The elbow of a 220 kg robot joins two drives at right angles, 200 a year. Measure from the forearm's line; axis 3 crosses 280 mm below it. On axis 3, a reducer (spigot Ø276, eighteen M10 on Ø300) seats 48 mm to the near side, and its motor (pilot Ø114.3, four M12 on Ø200) 14 mm to the far side. On the forearm's line, a second reducer (spigot Ø250, twenty M8 on Ø292) seats 457 mm forward of axis 3. Its motor (pilot Ø110, four M8 on Ø145) seats at 312 mm, 100 mm off the line, and must come out rearward. Its 24-tooth pinion, 65 mm across, drives a wheel on the line.

A 47 mm harness enters from behind. The joint holds 7.3 kN m. Two stop posts, 212 mm from axis 3, strike with 92 kN. Both gear rooms hold grease.

Both drives need true seats in one stiff body, so it is a single ductile iron sand casting with mostly 16 mm walls, milled at the seats. A welded box would have to be stress-relieved first, or its seats would move as they are cut.

The front is a round head, 324 mm across, that carries the forearm reducer. Behind it lies a gear room of Ø280: the pinion reaches 100 + 32.5 = 132.5 mm from the line, so 140 mm clears it. Further back the body is an open tray, so the offset motor slides out to the rear. A separate cowl can close it. The walls carry the forearm past this opening, so its lower corners have a 25 mm radius.

Two cast blocks meet the stop posts. The rear one runs on across the neck as a rib, with solid metal behind it. A 60 mm cored hole lets in the harness with room for a grommet.

The part in CadQuery (millimetres):

```python
"""Elbow housing."""

import math
import cadquery as cq

OFFSET = 280                # axis 3 to the forearm's line
STOCK = 3                   # on cast faces that are machined
BLEND, ROUNDING = 15, 7      # of the castings' inside and outside edges
LEAD_IN = 1
EDGE_BREAK, RIM_BREAK = 0.5, 1      # of cut edges that a hand meets; the larger where the rim beside them is as cast
CORNER = 31.5               # of milled pockets
SLIDE, FLOAT = 0.02, 0.5    # the outer ring of the wheel's bearing slides into its seat, and has this room along its axis
ZERO_HOLE = 6
ZERO_DEPTH = 7
# flanged AC servos
MOTOR_180 = dict(pilot=114.3, circle=200, m=12)
MOTOR_130 = dict(frame=130, pilot=110, circle=145, m=8)
# cycloidal reducers; all depths run from the output face toward the motor. Screw rings are (thread, circle, count)
REDUCER_3 = dict(flange=325, flange_to=102, spigot=276, spigot_to=125, case_screws=(10, 300, 18), case_turn=0)
REDUCER_4 = dict(flange_to=30, spigot=250, spigot_to=80, case_screws=(8, 292, 20), case_turn=9)
MODULE = 2.5
PINION_TEETH = 24
WHEEL_4_TEETH = 56
GEAR_4_CENTRES = MODULE * (PINION_TEETH + WHEEL_4_TEETH) / 2
MOTOR_4_TURN = 20
BEARING_4 = (70, 90, 10)
SEAL_4 = (50, 65, 8)
REDUCER_3_Y = -150
ZERO_3_TURN = 170
ELBOW_R, NECK_NEAR, NECK_FAR, MOTOR_3_Y = 162, -72, 65, 14
HOUSING_WALL = 16
COWL_X = 190
DECK_Z = -55
COWL_CORNER = 25      # between deck and arch, where the housing's walls carry the forearm
TAIL = [(-150, -20, 20, -82, -58), (-142, -62, 62, -100, -32), (-122, -102, 104, -120, 4), (-88, -136, 142, -138, 46), (-40, -156, 168, -151, 90),      # x, near, far, low, high
        (30, -165, 183, -161, 130), (110, -168, 189, -166, 154), (190, -168, 190, -168, 166), (290, -168, 190, -168, 168), (395, -168, 190, -168, 168)]
FAR_FULLNESS = 2.6
HEAD_R, REDUCER_4_X, MOTOR_4_X, GEAR_4_FROM, BEARING_4_X = 162, 487, 312, 348, 336
COWL_SCREWS = [(150, -153), (150, 182), (-40, -135), (-40, 154)]
STOP_BLOCK_TURNS, CABLE_WAY, CABLE_WAY_BORE = (33, 150), ((-70, 100, -130), (0.55, 0, 0.83)), 60
TRAY_CLAMP, WRIST_BUNDLE = (60, 5, -85), 25
NECK_CLAMP_TURN = 245
NECK_CLAMP_Y = 12
NECK_CLAMP_SIZE = dict(length=59, pitch=40, width=30)
STOP_RIB_Y = 45      # the rear stop block runs on across the neck as a rib
AXIS_3 = (0, -OFFSET)      # in x and z


def facing(at, out, along=None):
    """A workplane at a point, which looks along out."""
    return cq.Workplane(cq.Plane(at, along or ((0, 1, 0) if abs(out[0]) > 0.9 else (1, 0, 0)), out))


def level(z):
    return cq.Workplane("XY", origin=(0, 0, z))


def side(y):
    """Sketches in x and z."""
    return cq.Workplane("XZ", origin=(0, y, 0))


def polar(r, angle, centre=(0, 0)):
    return centre[0] + r * math.cos(math.radians(angle)), centre[1] + r * math.sin(math.radians(angle))


def radial(angle):
    """A way in the plane of x and z."""
    return math.cos(math.radians(angle)), 0, math.sin(math.radians(angle))


def ring(circle, count, turn=0):
    return [polar(circle / 2, turn + 360 * k / count) for k in range(count)]


PX, NX, PY, NY, PZ, NZ = (1, 0, 0), (-1, 0, 0), (0, 1, 0), (0, -1, 0), (0, 0, 1), (0, 0, -1)
CASE_3 = facing((0, REDUCER_3_Y + REDUCER_3["flange_to"], -OFFSET), NY)
CASE_4 = facing((REDUCER_4_X - REDUCER_4["flange_to"], 0, 0), PX)
MOTOR_4_YZ = polar(GEAR_4_CENTRES, MOTOR_4_TURN)
FACE_3 = facing((0, MOTOR_3_Y, -OFFSET), NY)
FACE_4 = facing((MOTOR_4_X, *MOTOR_4_YZ), PX, (0, *polar(-1, MOTOR_4_TURN)))


def outline(points):
    """A sketch through points (x, y); a third number rounds that corner."""
    sketch = cq.Sketch().face(cq.Wire.makePolygon([cq.Vector(*p[:2]) for p in points], close=True))
    for x, y, r in [p for p in points if len(p) == 3]:
        sketch = sketch.reset().vertices(cq.selectors.NearestToPointSelector((x, y, 0))).fillet(r)
    return sketch.reset()


def oblong(width, height, r, centre=(0, 0)):
    return cq.Sketch().push([centre]).rect(width, height).reset().vertices().fillet(r)


def boss(on, width, height, r, rise, taper):
    """An oblong block with draft, which rises from a workplane."""
    block = cq.Workplane("XY").placeSketch(oblong(width, height, r)).extrude(rise, taper=taper)
    return cq.Workplane(obj=block.val().moved(cq.Location(on.plane)))


def new_edges(whole, *parts):
    """The edges of a union that none of its parts had."""
    old = cq.Compound.makeCompound([edge for part in parts for edge in part.edges().vals()])
    return whole.edges().filter(lambda e: cq.Vertex.makeVertex(*e.positionAt(0.5).toTuple()).distance(old) > 1e-3)


def faired(rows, at):
    """The row at a place between the given rows, on curves that never overshoot them."""
    k = min(max(sum(row[0] <= at for row in rows) - 1, 0), len(rows) - 2)
    rate = lambda i, c: (rows[i + 1][c] - rows[i][c]) / (rows[i + 1][0] - rows[i][0])
    def slope(i, c):
        p, q = rate(max(i - 1, 0), c), rate(min(i, len(rows) - 2), c)
        return 2 * p * q / (p + q) if p * q > 0 else 0
    h = rows[k + 1][0] - rows[k][0]
    t = (at - rows[k][0]) / h
    return (at, *((1 + 2 * t) * (1 - t) ** 2 * rows[k][c] + t * (1 - t) ** 2 * h * slope(k, c) + t * t * (3 - 2 * t) * rows[k + 1][c] + t * t * (t - 1) * h * slope(k + 1, c) for c in range(1, len(rows[0]))))


def steps(first, last, count):
    return [first + (last - first) * k / (count - 1) for k in range(count)]


def seat(on, d, depth, over=0, lead_in=0):
    """A round, flat-bottomed cut: depth below the face, and over above it."""
    r, c, plane = d / 2, lead_in, on.plane
    mouth = [(r, -c), (r + c, 0), (0, 0)] if c else [(r, over), (0, over)]
    return (
        cq.Workplane(cq.Plane(plane.origin, plane.xDir, plane.yDir * -1))
        .polyline([(0, -depth), (r, -depth), *mouth])
        .close()
        .revolve(360, (0, 0), (0, 1))
    )


def drilled(on, at, d, depth, over=0):
    """Holes that are drilled, tapped or reamed; over is the metal that may stand above the face."""
    return on.workplane(offset=over).pushPoints(at).circle(d / 2).extrude(-depth - over)


def zero_hole(at, out):
    return drilled(facing(at, out), [(0, 0)], ZERO_HOLE, ZERO_DEPTH, over=1)


def case_seat(face, reducer, name):
    """The bore for a reducer's spigot, and the threads for its case screws."""
    m, circle, count = reducer["case_screws"]
    return {
        f"{name} spigot seat": seat(face, reducer["spigot"], reducer["spigot_to"] - reducer["flange_to"] + 2, lead_in=LEAD_IN),
        f"{name} case threads": drilled(face, ring(circle, count, reducer["case_turn"]), m, 2 * m),
    }


def motor_seat(face, motor, depth, threads, name):
    """The pilot bore and the four threads behind a motor's flange."""
    behind = face.workplane(invert=True)
    return {
        f"{name} pilot": seat(behind, motor["pilot"], depth, lead_in=LEAD_IN),
        f"{name} threads": drilled(behind, ring(motor["circle"], 4, 45), motor["m"], threads),
    }


def tail_section(x, near, far, low, high):
    """Round on the near side, fuller on the far side, where motor 4 lies."""
    points = []
    for k in range(24):
        c, s = polar(1, k * 15 - 90)
        power = FAR_FULLNESS if c > 0 else 2
        scale_by = (abs(c) ** power + abs(s) ** power) ** (-1 / power)
        points.append(cq.Vector(x, c * scale_by * (far if c > 0 else -near), (low + high) / 2 + s * scale_by * (high - low) / 2))
    return cq.Wire.assembleEdges([cq.Edge.makeSpline(points, periodic=True, parameters=list(range(25)))])


def tail(wall=0, last=TAIL[-1][0]):
    """The housing's body and the cowl as one shape; with wall, the room in it."""
    first, sections = TAIL[0][0], []
    for t in steps(0, 1, 16):
        x = first + (last - first - wall) * t ** 1.8
        _, near, far, low, high = faired(TAIL, x)
        inset = wall * min(1, 0.3 + (x - first) / 60)
        sections.append(tail_section(x + wall, near + inset, far - inset, low + inset, high - inset))
    return cq.Workplane(obj=cq.Solid.makeLoft(sections))


def neck_block(near, far, inset=0):
    arc = [polar(ELBOW_R - inset, angle, AXIS_3) for angle in (164, 260, 340)]
    flank = [arc[2], (206 - inset, -220 + inset / 2), (340 - inset, -150 + inset)]
    return (
        side(near)
        .moveTo(*arc[0])
        .threePointArc(arc[1], arc[2])
        .spline(flank, tangents=[polar(1, 70), polar(1, 24)])
        .lineTo(340 - inset, -100)
        .lineTo(-118 + inset, -100)
        .close()
        .extrude(near - far)
    )


def stop_block(turn, r, y):
    x, z = polar(r, turn, AXIS_3)
    return facing((x, y, z), NY, radial(turn))


NECK_CLAMP = facing(cq.Vector(*radial(NECK_CLAMP_TURN)) * (ELBOW_R + 2) + cq.Vector(0, NECK_CLAMP_Y, -OFFSET), radial(NECK_CLAMP_TURN), PY)

# the casting's skin
neck = neck_block(NECK_NEAR, NECK_FAR)
neck = neck.edges().filter(lambda e: e.geomType() != "LINE" and e.Center().y > 0).fillet(18)
neck = neck.edges().filter(lambda e: e.geomType() != "LINE" and e.Center().y < NECK_NEAR + 1).fillet(5)

body = tail()
skin = new_edges(body.union(neck), body, neck).fillet(BLEND)

front = REDUCER_4_X - REDUCER_4["flange_to"] + STOCK
skin = skin.cut(side(0).placeSketch(oblong(400, 300, COWL_CORNER, (COWL_X - 200, DECK_Z + 150))).extrude(250, both=True))
skin = skin.union(
    side(0)
    .placeSketch(outline([(380, 0), (380, HEAD_R), (front, HEAD_R - 1, 3), (front, 0)]))
    .revolve(360, (0, 0), (1, 0))
)
for x, y in COWL_SCREWS[:2]:      # lugs for the cowl
    skin = skin.union(boss(facing((x, y - math.copysign(4, y), DECK_Z), NZ), 22, 22, 4, 24, 2))
skin = skin.union(boss(facing((374, -140, 0), NY), 160, 76, 6, 32, 10))      # pad for the rating plate
skin = skin.union(boss(facing((248, 0, 150), PZ), 96, 44, 8, 46, 6))      # pad for a dress pack

front_stop = boss(stop_block(STOP_BLOCK_TURNS[0], 200 - 8, NECK_NEAR + 20), 92, 52, 6, 78, 3)
skin = new_edges(skin.union(front_stop), skin, front_stop).fillet(ROUNDING)

rear_stop = stop_block(STOP_BLOCK_TURNS[1], 200 - 16, NECK_NEAR + 40)
skin = (
    skin.union(boss(rear_stop, 80, 52, 6, 98, 3))
    .union(rear_stop.placeSketch(oblong(80, 52, 6)).extrude(NECK_NEAR + 40 - STOP_RIB_Y))
    # it stands on this foot in the mill
    .union(facing((-208, (STOP_RIB_Y - 118) / 2, 119 - OFFSET), NX).rect(STOP_RIB_Y + 118, 46).extrude(-82))
    .union(NECK_CLAMP.placeSketch(oblong(NECK_CLAMP_SIZE["length"] + 4, NECK_CLAMP_SIZE["width"] + 4, 4)).extrude(-8))
)

# the rooms in it
tray = (
    tail(HOUSING_WALL, MOTOR_4_X + 2)
    .union(neck_block(NECK_NEAR + HOUSING_WALL, NECK_FAR - HOUSING_WALL, HOUSING_WALL + 2))
    .cut(side(NECK_NEAR - 60).moveTo(*AXIS_3).circle(ELBOW_R + HOUSING_WALL).extrude(NECK_NEAR - 42))
    # the wall is solid behind the rear stop block
    .cut(stop_block(STOP_BLOCK_TURNS[1], 200 - 50, NECK_NEAR).placeSketch(oblong(100, 90, 20)).extrude(NECK_NEAR - NECK_FAR))
    .cut(side(-20).moveTo(*AXIS_3).circle(ELBOW_R - 15).extrude(-NECK_FAR - 20))
    # wall behind the neck's pocket
    .cut(side(0).placeSketch(oblong(220, 200, 30, (240, -254))).extrude(80, both=True))
    # pad for motor 4
    .cut(FACE_4.workplane(offset=-STOCK).placeSketch(oblong(MOTOR_130["frame"], MOTOR_130["frame"], 31)).extrude(20))
    .cut(facing((MOTOR_4_X - STOCK, 0, 0), PX).circle(42).extrude(20))
    .cut(level(DECK_Z - 30).pushPoints(COWL_SCREWS).circle(13).extrude(31))
    # post for the clamp of the wrist's cables
    .cut(facing(TRAY_CLAMP, PZ).placeSketch(oblong(26, 62, 6)).extrude(-75))
    # cable way
    .union(facing(*CABLE_WAY, PY).circle(CABLE_WAY_BORE / 2).extrude(50, both=True))
)

seat_r = REDUCER_3["flange"] / 2 + 1 - STOCK
spigot_r = REDUCER_3["spigot"] / 2 - STOCK
spigot_y = REDUCER_3_Y + REDUCER_3["flange_to"] - STOCK
room_3 = outline([
    (0, NECK_NEAR - 70), (seat_r + 5, NECK_NEAR - 70), (seat_r + 5, NECK_NEAR - 1), (seat_r, NECK_NEAR - 1),
    (seat_r, spigot_y), (spigot_r, spigot_y), (spigot_r, -21), (122, -10, 5), (54, -10),
    (54, MOTOR_3_Y + STOCK), (0, MOTOR_3_Y + STOCK),
])
bore_r = REDUCER_4["spigot"] / 2 - STOCK
room_4 = outline([
    (MOTOR_4_X - 20, 0), (MOTOR_4_X - 20, 28), (GEAR_4_FROM, 28), (GEAR_4_FROM, 140, 8),
    (GEAR_4_FROM + 39, 140, 8), (GEAR_4_FROM + 54, bore_r), (490, bore_r), (490, 0),
])
rooms = (
    tray.union(level(-OFFSET).placeSketch(room_3).revolve(360, (0, 0), (0, 1)))
    # here the reducer's flange is the ring's rim
    .union(
        side(spigot_y)
        .polyline([AXIS_3, polar(260, 160, AXIS_3), (-250, -480), (250, -480), polar(260, 4, AXIS_3)])
        .close()
        .extrude(40)
    )
    .union(side(MOTOR_3_Y + STOCK).placeSketch(oblong(196, 196, 32, AXIS_3)).extrude(MOTOR_3_Y - NECK_FAR - 6))
    .union(side(0).placeSketch(room_4).revolve(360, (0, 0), (1, 0)))
    .union(FACE_4.workplane(offset=-20).circle(36).extrude(60))
    # pocket in the neck
    .union(side(-36).placeSketch(outline([(168, -300), (178, -208, 30), (268, -166), (300, -200), (220, -300)])).extrude(-78))
)

TRAY_CLAMP_FACE = facing(TRAY_CLAMP, PZ, PY)
front_x, rim_r = REDUCER_4_X - REDUCER_4["flange_to"], HEAD_R - 1
ELBOW = {
    "front face": seat(CASE_4, 2 * HEAD_R + 20, 0, STOCK + 1),
    "front rim": side(0).polyline([(front_x, rim_r - RIM_BREAK), (front_x - 2 * RIM_BREAK, rim_r + RIM_BREAK), (front_x, rim_r + RIM_BREAK)]).close().revolve(360, (0, 0), (1, 0)),
    **case_seat(CASE_4, REDUCER_4, "axis 4"),
    "bearing seat": seat(facing((GEAR_4_FROM, 0, 0), PX), BEARING_4[1] + SLIDE, GEAR_4_FROM - BEARING_4_X + FLOAT, lead_in=LEAD_IN),
    "bearing relief": seat(facing((BEARING_4_X - FLOAT, 0, 0), PX), BEARING_4[1] - 8, 3.5),
    "motor 4 face": FACE_4.placeSketch(oblong(MOTOR_130["frame"] + 4, MOTOR_130["frame"] + 4, CORNER)).extrude(-STOCK - 1),
    "seal face": seat(facing((MOTOR_4_X, 0, 0), NX), 88, 0, STOCK + 1),
    "seal seat": seat(facing((MOTOR_4_X, 0, 0), NX), SEAL_4[1], SEAL_4[2], lead_in=0.5),
    **motor_seat(FACE_4, MOTOR_130, 6, 20, "motor 4"),
    "flange recess": seat(facing((0, NECK_NEAR, -OFFSET), NY), REDUCER_3["flange"] + 2, REDUCER_3["flange_to"] + REDUCER_3_Y - NECK_NEAR, 2),
    **case_seat(CASE_3, REDUCER_3, "axis 3"),
    "motor 3 face": FACE_3.placeSketch(oblong(192, 192, CORNER)).extrude(-STOCK - 1),
    **motor_seat(FACE_3, MOTOR_180, 24, 18, "motor 3"),
    "cowl threads": drilled(level(DECK_Z), COWL_SCREWS, 6, 16, over=1),
    "axis 3 inlet": drilled(facing((173, -22, 24 - OFFSET), PX), [(0, 0)], 10, 42, over=2),
    "axis 3 outlet": drilled(facing((0, -22, -ELBOW_R - OFFSET), NZ), [(0, 0)], 10, 29, over=1),
    "axis 4 inlet": drilled(facing((GEAR_4_FROM + 18, 0, -TAIL[-1][4]), NZ), [(0, 0)], 10, 30, over=1),
    "axis 4 outlet": drilled(facing((GEAR_4_FROM + 18, 0, TAIL[-1][4]), PZ), [(0, 0)], 10, 30, over=1),
    "clamp threads": drilled(TRAY_CLAMP_FACE, ring(WRIST_BUNDLE + 19, 2), 6, 12),
    "neck clamp threads": drilled(NECK_CLAMP, ring(NECK_CLAMP_SIZE["pitch"], 2), 6, 15),
    "axis 3 zero hole": zero_hole(cq.Vector(*radial(ZERO_3_TURN)) * ELBOW_R + cq.Vector(0, 0, -OFFSET), radial(ZERO_3_TURN)),
    "axis 4 zero hole": zero_hole((436, -172, 0), NY),
}

piece = skin.cut(rooms)
for feature in ELBOW.values():
    piece = piece.cut(feature)

# pad threads
result = piece.copyWorkplane(level(196)).pushPoints([(222, 0), (274, 0)]).cskHole(8, 8 + 2 * EDGE_BREAK, 90, 16)
```
